An air cylinder bored into the body of a robot's wrist is open at the top, and this part has to close it airtight at 6 bar. From the body's top face downwards there is a counterbore 67 mm wide and 3 mm deep, then the 63 mm H7 cylinder. The edge of a side air port begins 14.9 mm down and must stay open. A flat plate, 20 mm thick, is bolted across the top face and covers the whole opening. The piston never touches this part. Yearly need is 200, and fitters must be able to lift it out to change the piston's seal. Check valves on the cylinder's ports keep its air in when the supply is off.

At 6 bar the air pushes up with 0.6 x 3117 = 1870 N. The bolted plate above can take that, so the cap needs no thread, screws or retaining ring to hold it down and only has to seal. It is turned from 6061 bar.

The body is 62.9 mm across, a loose fit in the bore. An O-ring groove, 4 mm wide and 58 mm across its floor, leaves 2.5 mm to the bore and squeezes a 3 mm cord by 17%. A rim 66.6 mm across and 3 mm high drops into the counterbore and stops the cap from sliding down when the cylinder is vented.

The height is 14 mm, so the top lies flush under the plate and the underside ends 0.9 mm above the air port. The groove sits midway between underside and rim, with 3.5 mm of metal on each side. A 0.5 mm chamfer at the lower edge helps the cap into the bore.

With a plain top, the fitters couldn't lift the cap out: its top is flush, the gap round the rim is only 0.2 mm, and the O-ring grips the bore. So it has a blind M5 thread in the middle of its top, 8 mm deep in a 4.2 mm hole 10 mm deep, so that a screw can pull it out. That leaves 2.7 mm of metal under the drill's point.

Trapped air can still push the cap up with 1870 N. Before the plate is unbolted, the wrist's tool must be propped and both port fittings slackened until the air is out.

CAD program (CadQuery, mm):

```python
"""Cylinder cap. z counts up from its underside; its top, at z = 14, lies flush with the body's top face."""

import cadquery as cq

CYLINDER_D = 63
PISTON_PLAY = 0.1
PLUG_CAP_L, PLUG_RIM, RIM_PLAY = 14, (67, 3), 0.4
GROOVE_W = 4
GROOVE_DEPTH = 2.5
LEAD_IN = 0.5
PULL_THREAD, PULL_DRILL = (5, 8), (4.2, 10)  # M5, for the screw that pulls the cap out: diameter and depth
DRILL_POINT = 0.3  # of the diameter
PLUG_GROOVE_Z = (PLUG_CAP_L - PLUG_RIM[1]) / 2


def seal_groove(z):
    return (
        cq.Workplane("XY")
        .workplane(offset=z)
        .circle(CYLINDER_D / 2)
        .circle(CYLINDER_D / 2 - GROOVE_DEPTH)
        .extrude(GROOVE_W / 2, both=True)
    )


def pull_hole():
    """Its mouth lies on z = 0; the thread is drawn at its outside diameter."""
    (tap, thread), (d, depth) = PULL_THREAD, PULL_DRILL
    return (
        cq.Workplane("XZ")
        .polyline([(0, 0), (0, -depth - DRILL_POINT * d), (d / 2, -depth), (d / 2, -thread), (tap / 2, -thread), (tap / 2, 0)])
        .close()
        .revolve(360, (0, 0, 0), (0, 1, 0))
    )


groove, threaded_hole = seal_groove(PLUG_GROOVE_Z), pull_hole()
rim = (
    cq.Workplane("XY")
    .workplane(offset=PLUG_CAP_L - PLUG_RIM[1])
    .circle((PLUG_RIM[0] - RIM_PLAY) / 2)
    .extrude(PLUG_RIM[1])
)
cap = (
    cq.Workplane("XY")
    .circle((CYLINDER_D - PISTON_PLAY) / 2)
    .extrude(PLUG_CAP_L)
    .faces("<Z")
    .edges()
    .chamfer(LEAD_IN)
    .union(rim)
    .cut(threaded_hole.translate((0, 0, PLUG_CAP_L)))
    .cut(groove)
)

result = cap
```
